- Seals a sheet-metal splash tray to the cast table under it, so that emulsion reaches the gutter and not the guides below.
- Table rim, measured from the table's middle: 578 x 870 mm outside, with a gutter opening of 544 x 816 mm and 12 mm corners. The long sides are therefore only 17 mm wide.
- The tray's ends are at y ±431.
- Loose, rigid spacers, 7 mm in diameter and 2 mm high, stand at the tray's sixteen screws and set the gap: x ±281 at y 0, ±130, ±260 and ±390; x 0 at y ±418.
- Sheet and casting are not perfectly flat.
- Wet with emulsion, sludge and some way oil.
- Volume: 60 a year.

The gap is fixed at 2 mm by the spacers, so the seal must be thicker and soft enough to follow uneven faces. Closed-cell foam 3 mm thick is squeezed by a third, and doesn't soak up emulsion. It must be nitrile rubber (NBR/PVC): EPDM, the usual sealing foam, swells in way oil.

It is knife cut as one closed frame; a laser would drive hydrogen chloride, a corrosive and poisonous gas, out of this foam. Strips would be cheaper in material, but each butt joint would be a place to leak.

The opening is the gutter's own, 544 x 816 mm with 12 mm corners, so no foam hangs into the flow. Outside it measures 578 x 856 mm: flush with the table's long sides, and 3 mm inside the tray's ends.

Sixteen 7 mm holes hold the loose spacers over the threads while the tray is lowered. On the 17 mm sides they leave 4.5 mm of foam outside each spacer and 5.5 mm inside.

The part in FreeCAD (millimetres):

```python
"""Tray gasket."""

import FreeCAD as App
import Part
from FreeCAD import Vector

SHEET = 1.52  # 16 gauge, bent at a radius of one thickness
FOLD = 2 * SHEET  # outside radius of a bend


def span(half, middle=0):
    return middle - half, middle + half


def block(xs, ys, zs, r):
    """A block between limits, its edges along z rounded by r."""
    box = Part.makeBox(xs[1] - xs[0], ys[1] - ys[0], zs[1] - zs[0], Vector(xs[0], ys[0], zs[0]))
    middle = (zs[0] + zs[1]) / 2
    return box.makeFillet(r, [e for e in box.Edges if abs(e.CenterOfMass.z - middle) < 1e-4])


TABLE_HALF = (289, 435)
GUTTER_HALF = (272, 408)
GASKET, TRAY_SPACER = 3, (4.3, 7, 2)  # closed-cell foam, squeezed to the height of the spacers at its screws
TRAY_HALF = 431
TRAY_SCREWS = ([(x, y) for x in span(TABLE_HALF[0] - 8) for y in range(-390, 391, 130)]
               + [(0, y) for y in span(GUTTER_HALF[1] + 10)])

gasket = block(span(TABLE_HALF[0]), span(TRAY_HALF - FOLD), (0, GASKET), 2)
gasket = gasket.cut(block(span(GUTTER_HALF[0]), span(GUTTER_HALF[1]), (0, GASKET), 12))
gasket = gasket.cut([Part.makeCylinder(TRAY_SPACER[1] / 2, GASKET, Vector(x, y, 0)) for x, y in TRAY_SCREWS])

result = gasket
Part.show(result)
```
